- Couples a nitrogen line's gland to a vacuum valve, and squeezes the metal gasket between them.
- Datum: the sealing tip of the valve's 316L nose. Its 1-1/4-18 male thread runs from 6 to 20 mm behind that tip, and a wider shoulder follows at 23.
- The gland's tip stands 0.7 before the datum, across the gasket. Its collar is 29.5 across and ends 6 further on; the neck behind it is 22.3 across.
- The gland ends 13 from its own tip, where a 19.05 tube is welded in. That weld must stay accessible.
- Test helium must be able to reach the gasket from outside.
- 1 bar; bakes to 200 °C; tightened by spanner.
- 25 a year.

The nut must bear on the collar, cover the nose's thread and stop short of both the shoulder and the gland's weld.

It is 30 long and 26 deep, so a 4 mm floor pushes the collar. When tight, its mouth lies 19.3 behind the datum, 3.7 clear of the shoulder, and 13.3 mm of thread is engaged. At the other end the gland stands 3 mm proud, which leaves the tube's weld free.

The floor's 22.5 bore slides over the 22.3 neck. The last 3 mm of depth are relieved to 31.95, so that the thread can run out before the floor.

A 2 mm hole through one flat opens into that relief. Helium from a test gun passes the collar's rim there and reaches the gasket.

The nut is turned from 316L, like nose and gland, so the clamped parts grow alike in the bake. But bare 316L galls on 316L under a spanner, and a bare nut could seize on the nose. So its thread and the floor's inner face are silver-plated, 5 µm thick, over a nickel strike. On 60° flanks that takes four times the thickness, 0.02 mm, off the pitch diameter, so the thread is cut that much wider and gauged after plating. The hexagon is 38.1 across flats, which leaves 3.2 over the thread.

CAD program (FreeCAD, mm):

```python
"""Valve nut. z runs from its mouth toward the gland; when tight, the nose's sealing tip lies at z = 19.3."""

from math import cos, radians, sin, tan
import FreeCAD as App
import Part
from FreeCAD import Vector

SMALL_EDGE = 0.3
SLIP = 0.1  # keeps the turned outline's diameter just over the hexagon's corners
HEX_FLAT = 30  # from a hexagon's corner to the middle of a flat
# face seal 3/4, 1-1/4-18
THREAD = 31.75
NECK = 22.3
FLATS = 38.1
NUT_L = 30
NUT_DEEP = 26
NECK_PLAY = 0.2
THREAD_RELIEF = 3
SNIFF_D = 2


def profile(*corners):
    """Half section of a turned piece, from (diameter, z) corners."""
    points = [Vector(d / 2, 0, z) for d, z in corners]
    return Part.Face(Part.makePolygon(points + points[:1]))


def rims(part, d, z=None):
    """The circular edges of that diameter, at that height if one is given."""
    return [e for e in part.Edges if isinstance(e.Curve, Part.Circle) and abs(2 * e.Curve.Radius - d) < 1e-4 and (z is None or abs(e.Curve.Center.z - z) < 1e-4)]


def hexagon(flats, height, z=0, corner=HEX_FLAT):
    """A hexagon whose corners are turned off at 30 degrees; one lies at the angle corner."""
    corners = flats / cos(radians(30)) + SLIP
    drop = (corners - 0.95 * flats) / 2 * tan(radians(30))
    r = flats / 2 / cos(radians(30))
    angles = [radians(corner + 60 * i) for i in range(6)]
    points = [Vector(r * cos(a), r * sin(a), z) for a in angles]
    prism = Part.Face(Part.makePolygon(points + points[:1])).extrude(Vector(0, 0, height))
    section = profile((0, z), (0.95 * flats, z), (corners, z + drop), (corners, z + height - drop), (0.95 * flats, z + height), (0, z + height))
    turned = section.revolve(Vector(0, 0, 0), Vector(0, 0, 1), 360)
    return prism.common(turned)


part = hexagon(FLATS, NUT_L, corner=0)
part = part.cut(Part.makeCylinder((NECK + NECK_PLAY) / 2, NUT_L + 2, Vector(0, 0, -1)))
part = part.cut(Part.makeCylinder(THREAD / 2, NUT_DEEP))  # thread and floor are silver-plated, 0.005 thick, against galling
# thread relief
part = part.cut(Part.makeCylinder((THREAD + NECK_PLAY) / 2, THREAD_RELIEF, Vector(0, 0, NUT_DEEP - THREAD_RELIEF)))
part = part.makeChamfer(SMALL_EDGE, rims(part, THREAD, 0) + rims(part, NECK + NECK_PLAY))

# lets test helium reach the gasket
outward = Vector(cos(radians(HEX_FLAT)), sin(radians(HEX_FLAT)), 0)
sniff = Part.makeCylinder(SNIFF_D / 2, FLATS, Vector(0, 0, NUT_DEEP - THREAD_RELIEF / 2), outward)
part = part.cut(sniff)

result = part
Part.show(result)
```
